When a robot loses power, this part rises and blocks a four-armed star on the motor's shaft. Four of the six joints use it, which makes 6,000 a year.

It slides in an aluminium housing, in a reamed 5 mm hole, 28 mm deep, with a flat 12 mm seat round the mouth. Heights count from that seat. A spring of 4.4 mm diameter stands in the hole's bottom. It is 15.5 mm long when free, and should be 10 mm long with the part down. A 2 mm solenoid rod pushes from above along the hole's axis; its tip stops at 2 mm. Released, the part rises by 2.5 mm.

The star's arms are 1.52 mm thick with their underside at 3 mm, and end 1.6 mm short of the hole's axis. The star slips at a steady push of about 65 N, but the first blow is harder, about 1300 N. The surroundings are dry and closed.

A round head on a shank is simple lathe work, and at 6,000 a year it comes off a bar lathe in one go. Cold-drawn C45 steel stands up to the blows.

The head is 2 mm high, so with the rod fully out it lies on its seat, 1 mm under the star. Raised by 2.5 mm it covers heights from 2.5 to 4.5 mm, which is practically the arm's whole thickness. Its 10 mm diameter gives 5 - 1.6 = 3.4 mm of overlap with the arm's tip, and fits the 12 mm seat. Being round, it works at any angle and needs no key.

The shank is 4.94 mm thick, for a free slide in the 5 mm hole. It is 18 mm long, which leaves the spring its 10 mm. Raised, 15.5 mm still guide it, three times its diameter, so a sideways push doesn't jam it. At 65 N the shank bends with 65 x 3.75 / 11.8 = 21 MPa, and at the first blow with 1300 x 3.75 / 11.8 = 413 MPa. Cold-drawn C45 yields at about 500 MPa and takes that. Normalised C45 yields at about 340 MPa, which is too little, so the bar must be cold-drawn.

CAD program (FreeCAD, mm):

```python
"""Brake pin."""

import FreeCAD as App
import Part
from FreeCAD import Vector

PIN_D = 5
PIN_LENGTH = 18
PIN_HEAD_D = 10
PIN_HEAD = 2

# A round head on a shank, with the head's underside at z = 0.
shank = Part.makeCylinder((PIN_D - 0.06) / 2, PIN_LENGTH, Vector(0, 0, -PIN_LENGTH))
tip = [e for e in shank.Edges if abs(e.CenterOfMass.z + PIN_LENGTH) < 0.01]
shank = shank.makeChamfer(0.3, tip)
head = Part.makeCylinder(PIN_HEAD_D / 2, PIN_HEAD)

result = shank.fuse(head).removeSplitter()
Part.show(result)
```
